When a stamping die closes, its 1.5 mm steel strip may lie up to 2 mm out of place, and a pin at each of nine stations must draw it true by a punched 10 mm hole before the stripper clamps it. Measured down from the plate that backs the pin, it passes a 25 mm thick punch plate with a 10 mm bore, 13.5 mm wide in its top 5 mm, then a stripper with a 10.06 mm bore, whose lower face is at 70.5 mm as it meets the strip; in the shut die it enters a 10.2 mm hole that starts at 62 mm and runs 35 mm deep. The feeder has let go by then, so the nine pins needed this year shift less than 5 kg of oiled strip, 2,400 times an hour.

The pin has to find a hole that is 2 mm off and then hold it closely. Its nose is 6 mm long and curves in to a 4 mm flat, 3 mm a side, so it still enters with the full error. The body is 9.975 mm thick, which leaves 0.0125 mm a side in the hole.

The full diameter reaches 74 mm down, 3.5 mm beyond the stripper's face as that meets the strip. The strip is 1.5 mm thick, so it sits on the straight body, with 2 mm to spare, before it is clamped. In the shut die the tip is 18 mm deep in the lower hole, which is open for 35 mm.

A head 13 mm wide and 5 mm thick is held between punch plate and backing plate, so no screw is needed. Under it a groove 2 mm wide lets the grinding wheel run out. The pin is turned from O1, hardened and ground, since the holes' edges rub along it at every stroke.

The part in OpenSCAD (millimetres):

```openscad
// Rear pilot.

$fn = 96;

// width, depth and radius of the groove that a grinding wheel runs out in
UNDERCUT_W = 2;
UNDERCUT = 0.4;
UNDERCUT_R = 0.5;
PUNCH_L = 63;
PILOT_LEAD = 11;
PILOT_NOSE = 6;
PILOT_UNDER = 0.025;
HEAD_T = 5;
HEAD_STEP = 3;

d = 10;

// Half section of the groove: diameter beside it, z of its lower flank.
module undercut(d, z) {
    translate([d / 2 - UNDERCUT, z])
        offset(r = UNDERCUT_R) offset(delta = -UNDERCUT_R)
            square([d / 2 + UNDERCUT, UNDERCUT_W]);
}

// Half section of the shank, its nose an arc that leaves the side tangentially.
module pilot_section(d) {
    r = (d - PILOT_UNDER) / 2;
    full = PUNCH_L + PILOT_LEAD;
    inset = r - d / 5;
    nose_r = (inset * inset + PILOT_NOSE * PILOT_NOSE) / (2 * inset);
    sweep = atan2(PILOT_NOSE, nose_r - inset);
    steps = 24;

    polygon(concat(
        [[0, -full - PILOT_NOSE], [0, 0], [r, 0]],
        [for (i = [0 : steps])
            let (a = sweep * i / steps)
            [r - nose_r + nose_r * cos(a), -full - nose_r * sin(a)]]
    ));
}

rotate_extrude() {
    difference() {
        pilot_section(d);
        undercut(d, -HEAD_T - UNDERCUT_W);
    }
    // head
    translate([0, -HEAD_T])
        square([(d + HEAD_STEP) / 2, HEAD_T]);
}
```
